The door of a vacuum furnace gets its cooling water through two hoses of 18 mm outside diameter, and a 6 mm lamp lead runs with them. All three sag between the door and the vessel. This part holds them off the floor.

- Datum: the outer face of the vessel's front foot, an upright steel plate 12 mm thick.
- The lines cross level with this plate's middle, 185 to 245 mm out from its face. As the door swings they wander; support them out to 400 mm.
- They should lie about 610 mm above the floor.
- They slide a little at each opening, so nothing may chafe them.
- People lean on anything at this height: allow 800 N downward at the outer end.
- Dry shop, 5 to 40 °C. 20 a year.

The lines need a smooth bar that stands out from the foot and survives a person's weight. A plain round tube does both: its top has no edge where the hoses slide.

I take S235 tube, 42 mm outside with a 3 mm wall, sawn 450 mm long. That leaves 50 mm beyond the farthest place where a hose may lie. With the tube's centre 590 mm above the floor, its top is at 611 mm.

At the outer end, 800 N gives 800 × 0.45 = 360 N m at the root. The tube's section modulus is 3,350 mm³, so the stress is about 108 MPa, under half the yield strength. One end is cut square and welded to the foot's plate. The other stays open, as the hoses do not reach it. People who lean on the bar or brush past it do reach that end, so the saw's burr is taken off inside and out. Sawing and deburring are the only shaping it needs.

CAD program (FreeCAD, mm):

```python
"""Hose rest. z = 0 is the end on the foot's outer face, and z points out from it: upright here, the tube lies level in place."""

import FreeCAD as App
import Part
from FreeCAD import Vector

HOSE_REST_D = 42
HOSE_REST_WALL = 3
HOSE_REST_LENGTH = 450


def boss(d, z0, z1):
    return Part.makeCylinder(d / 2, z1 - z0, Vector(0, 0, z0))


def ring(outside, inside, z0, z1):
    return boss(outside, z0, z1).cut(boss(inside, z0, z1))


def make_hose_rest():
    return ring(HOSE_REST_D, HOSE_REST_D - 2 * HOSE_REST_WALL, 0, HOSE_REST_LENGTH)


result = make_hose_rest()
Part.show(result)
```
